The live tip of a plasma torch, from which a 1 kW arc at up to 10 kV jumps to the nozzle around it. It wears and is replaced. In mm, downward from the shoulder of the rod that holds it:

- Rod: M4 thread, 6.5 long, below a shoulder 5 across. The rod is keyed and cannot turn.
- An insulating tube, 9 across, ends level with that shoulder.
- Nozzle: bore 14 between 7 and 14 down, narrowing to 10 at 32 down.
- The arc should strike over 2.5 in the 14 bore, and air must pass all round.
- Changed from below with a socket spanner, through a ceramic tube of 17 bore.
- 300 a year for new machines, and spares.

The gap fixes the diameter: (14 − 2 x 2.5) = 9 mm, which is also that of the insulating tube above. Copper carries the arc's heat up into the rod, and the part is quickly turned from bar, which suits a spare.

It is 18 mm long. The lower 6 mm taper to a 3 mm tip, so the narrowing nozzle keeps an open ring for the air. The M4 thread is 8 mm deep, more than the rod's 6.5, so the top face tightens on the shoulder and makes the contact. Below the drilled hole 6.5 mm of solid copper remain to burn away.

A hexagon of 8 mm across flats is milled over the lower 12 mm. It leaves 2 mm of wall beside the thread, its corners stay on the 9 mm circle, and a socket reaches it inside the 17 mm ceramic bore.

The model, in OpenSCAD:

```openscad
// Electrode. Heights count upward from the nozzle's mouth; the rod's shoulder is at z = 64.

$fn = 96;

electrode_top = 64;
electrode_flats = [8, 58];  // for a socket spanner

// corners [diameter, z], both lists rising
electrode_outside = [[3, 46], [9, 52], [9, electrode_top - 0.5], [8, electrode_top]];
electrode_inside = [[0, 46], [0, 52.5], [3.3, 53.5], [3.3, 56], [4, 56], [4, electrode_top]];

// A revolve from corners [diameter, z], both lists rising.
module turned(outside, inside) {
    corners = concat(outside, [for (i = [len(inside) - 1 : -1 : 0]) inside[i]]);
    rotate_extrude()
        polygon([for (c = corners) [c[0] / 2, c[1]]]);
}

// What a hexagon of this width across flats leaves of a circle around it.
module waste(flats) {
    difference() {
        circle(r = flats);
        circle(d = flats / cos(30), $fn = 6);
    }
}

module electrode() {
    flats = electrode_flats[0];
    top = electrode_flats[1];
    difference() {
        turned(electrode_outside, electrode_inside);
        linear_extrude(height = top)
            waste(flats);
    }
}

electrode();
```
